This link joins the terminals of two neighbouring battery cells and is laser welded to both. Datum: midway between the terminals, on their faces; x along the row, y toward the middle of the cells.

- Terminals at x = ±26 mm, up to 20 mm across, faces in one plane.
- 120 A continuous, 0.7 W lost at most.
- The terminals move 0.1 mm apart at every charge; 100 N at most on a terminal from this link.
- A sensing tab 10 mm wide is welded on top at x = 22 or -22 mm and reaches in from the +y edge to y = 16 mm.
- Room: x ±47 mm, y from -19 to 25 mm, 16 mm high.
- Insulating film must be able to grip its rim.
- 20 g at most.
- 1.3 million a year.

A flat link would need kilonewtons to stretch 0.1 mm, so the middle has to bend instead. I form an arch 12 mm high and about 21 mm wide, which fits between the weld areas and tops out at 13.5 mm. I estimate 50 N for 0.1 mm; the stress is then at most 50 × 12 / 14.25 = 42 MPa.

Copper of equal resistance would weigh twice as much and break the 20 g limit. Aluminium 1050-H14, 38 × 1.5 mm, loses 0.5 W over its 70 mm path and weighs 16 g.

A progressive die suits the volume and this soft alloy. The bends have a 2 mm inner radius, and a flat crown of 8.5 mm separates the upper two. The formed bar is 88 mm long and lies from y = -16 to 22 mm, so the tab gets 6 mm of overlap. A 6 mm sight hole over each terminal shows its position before welding. Two 3 mm holes at opposite corners, outside the current's path, take fixture pins.

The part in OpenSCAD (millimetres):

```openscad
// Series busbar.

$fn = 96;

PITCH = 52;
BAR_T = 1.5;
BAR_L = 88;
BAR_W = 38;
BAR_R = 3;
BAR_IN = 22;  // from the middle of a terminal to the +y edge
SIGHT_D = 6;  // over each terminal
PIN_D = 3;    // for the pins of the laminating fixture
SERIES_PINS = [[-35, 11], [35, -11]];
ARCH_H = 12;
ARCH_ANGLE = 85;  // opens 0.1 under 50 N and springs back from 0.35
SERIES_ARCH = [2, 8.5];  // inner bend radius, flat width of the crown

eps = 0.01;
ARC_STEPS = 24;

// A rectangle between two x and two y, with corners of radius r.
module patch(x0, x1, y0, y1, r = 0) {
    offset(r = r)
        offset(delta = -r)
            translate([x0, y0])
                square([x1 - x0, y1 - y0]);
}

// Points on an arc about c, from angle a0 to angle a1.
function arc(c, r, a0, a1) =
    [for (i = [0:ARC_STEPS])
        let (a = a0 + (a1 - a0) * i / ARC_STEPS)
        c + r * [cos(a), sin(a)]];

function reversed(points) = [for (i = [len(points) - 1:-1:0]) points[i]];

// Line (x, z) of an arched busbar, at a distance d above its middle plane.
function arch_line(length, radius, crown, d) =
    let (
        r = radius + BAR_T / 2,
        foot = crown / 2 + 2 * r * tan(ARCH_ANGLE / 2) + ARCH_H / tan(ARCH_ANGLE),
        half = concat(
            arc([crown / 2, BAR_T / 2 + ARCH_H - r], r + d, 90, 90 - ARCH_ANGLE),
            arc([foot, BAR_T / 2 + r], r - d, 270 - ARCH_ANGLE, 270),
            [[length / 2, BAR_T / 2 + d]]
        )
    )
    concat([for (q = reversed(half)) [-q[0], q[1]]], half);

// Side view of the bent strip.
module bent_section(length, radius, crown) {
    polygon(concat(
        arch_line(length, radius, crown, BAR_T / 2),
        reversed(arch_line(length, radius, crown, -BAR_T / 2))
    ));
}

module busbar(length, arch, edge, span, pins) {
    difference() {
        intersection() {
            rotate([90, 0, 0])
                linear_extrude(2 * BAR_W, center = true)
                    bent_section(length, arch[0], arch[1]);
            translate([0, 0, -eps])
                linear_extrude(length)
                    patch(-length / 2, length / 2, edge - BAR_W, edge, BAR_R);
        }
        for (x = [-span / 2, span / 2])
            translate([x, 0, -eps])
                cylinder(d = SIGHT_D, h = BAR_T + 2 * eps);
        for (pin = pins)
            translate([pin[0], pin[1], -eps])
                cylinder(d = PIN_D, h = BAR_T + 2 * eps);
    }
}

busbar(BAR_L, SERIES_ARCH, BAR_IN, PITCH, SERIES_PINS);
```
